- Hides the bolt heads in a robot arm's shoulder joint, and keeps swarf off them.
- Seat in the arm: bore Ø150, 4 deep, with a lead-in 1.5 long at 15°. Its floor is a ledge, open inside Ø126.
- The bolt heads end 1 mm below that ledge.
- The outer face has to finish flush with the arm round it.
- Nothing on the arm is free to take a screw from outside.
- It comes off for each grease change, by hand tools and without prising at the paint.
- No load beyond a knock; the joint swings at up to 148°/s.
- The room behind is dry and needs no seal of its own.
- One per arm, 300 arms a year.

With no screws allowed, the cap has to hold by its rim. I make it a plain disc, turned from a slice of 6061 bar, 4 mm thick so that it ends flush, and let an O-ring grip the bore.

The disc is Ø149.86, so it drops in freely. A groove 2 wide at mid-thickness holds a 1.5 mm cord. Its floor lies 1.3 mm inside the bore, so the cord is squeezed by 0.2 mm, or 13%. The seat's 15° cone presses the cord in as the cap is pushed home, and the ledge stops it 1 mm above the bolt heads.

To get it out there's one M4 thread right through the disc, 54 mm from the centre. A screw turned in there serves as a handle, so nobody needs a blade at the edge. Left open between grease changes, that thread would give swarf a way about 3.3 mm wide to the bolt heads, so an M4 x 4 set screw closes it. It's as long as the disc is thick, so it sits flush outside and stays 1 mm clear of the bolt heads. It goes in with weak thread locker once the cap is home, and comes out to make way for the handle.

The part in CadQuery (millimetres):

```python
"""Shoulder cap."""

import math
import cadquery as cq

LEAD = 0.5  # lead-in of bores and spigots
WIDE_PILOT_PLAY = 0.14  # where only a belt follows, or dowels or an O-ring centre the piece
TRIM_GROOVE_W = 2
TRIM_GROOVE = 1.3
CAP_D2 = 150
CAP_T = 4


def polar(r, angle):
    return r * math.cos(math.radians(angle)), r * math.sin(math.radians(angle))


def trim_groove(r, floor, z):
    low, high = z - TRIM_GROOVE_W / 2, z + TRIM_GROOVE_W / 2
    return [(r, low), (floor, low), (floor, high), (r, high)]


def cap_section(d):
    """The cap is pushed in on its O-ring, and drawn out by a screw in its hole."""
    r = (d - WIDE_PILOT_PLAY) / 2
    return [(r - LEAD / 2, 0), (r, LEAD / 2), *trim_groove(r, d / 2 - TRIM_GROOVE, CAP_T / 2), (r, CAP_T), (0, CAP_T), (0, 0)]


d = CAP_D2

cap = (
    cq.Workplane("XZ")
    .polyline(cap_section(d))
    .close()
    .revolve(360, (0, 0), (0, 1))
    .faces(">Z")
    .workplane(origin=(0, 0, CAP_T))
    .pushPoints([polar(d / 2 - 21, -50)])
    .hole(4)  # an M4 x 4 set screw closes it between grease changes
)

result = cap
```
